Between every two bodies of a folding robot arm goes a small connecting piece; we use 48 a year. It turns on a 2 mm steel pin at each end, the pins being 8 mm apart.

Each end works in a pocket 6.4 mm wide. Measured from the pin, the pocket's end wall is 3.3 mm away and its roof 3.2 mm; below, it is open. Each end turns through 45°, away from the roof, and must keep the bodies from skewing sideways. Tendons press the chain together with about 3 N. Everything is immersed in glycerine, and nobody will oil it.

With 3.2 mm to the roof and 3.3 mm to the end wall, an eye 5 mm across turns freely, with at least 0.7 mm to spare. The link is 5.8 mm wide, nearly filling the 6.4 mm pocket, and that long bearing on the pin is what resists skew.

The bores are 2.2 mm, loose enough to turn without oil, and leave 1.4 mm of wall. A waist 3.6 mm deep joins the eyes with rounded corners. Its section is 3.6 × 5.8 = 21 mm², so 3 N gives only 0.14 MPa; wear and handling matter more than strength.

I print it flat in ABS, so the layers run from eye to eye, and drill both eyes afterwards. The two ends are alike and so are the two faces, so it cannot be fitted the wrong way round.

CAD program (CadQuery, mm):

```python
"""Link. The origin is on one pin's axis, at mid-width; z runs along the pins, y toward the pocket's roof."""

import math

import cadquery as cq

PIN_FREE = 2.2
LEAD_IN = 0.3  # chamfer at the mouths of the bores
LINK_L = 8
LINK_W, LINK_D, LINK_WAIST = 5.8, 5, 3.6

# where the round ends meet the waist
neck = math.sqrt((LINK_D / 2) ** 2 - (LINK_WAIST / 2) ** 2)

link = (
    cq.Workplane("XY", origin=(0, 0, -LINK_W / 2))
    .moveTo(neck, LINK_WAIST / 2)
    .lineTo(LINK_L - neck, LINK_WAIST / 2)
    .threePointArc((LINK_L + LINK_D / 2, 0), (LINK_L - neck, -LINK_WAIST / 2))
    .lineTo(neck, -LINK_WAIST / 2)
    .threePointArc((-LINK_D / 2, 0), (neck, LINK_WAIST / 2))
    .close()
    .extrude(LINK_W)
    .edges("|Z")
    .fillet(LINK_WAIST)
)
link = (
    link.faces(">Z")
    .workplane(origin=(0, 0, 0))
    .pushPoints([(0, 0), (LINK_L, 0)])
    .hole(PIN_FREE)
)
link = link.faces("|Z").edges(cq.selectors.RadiusNthSelector(0)).chamfer(LEAD_IN)

result = link
```
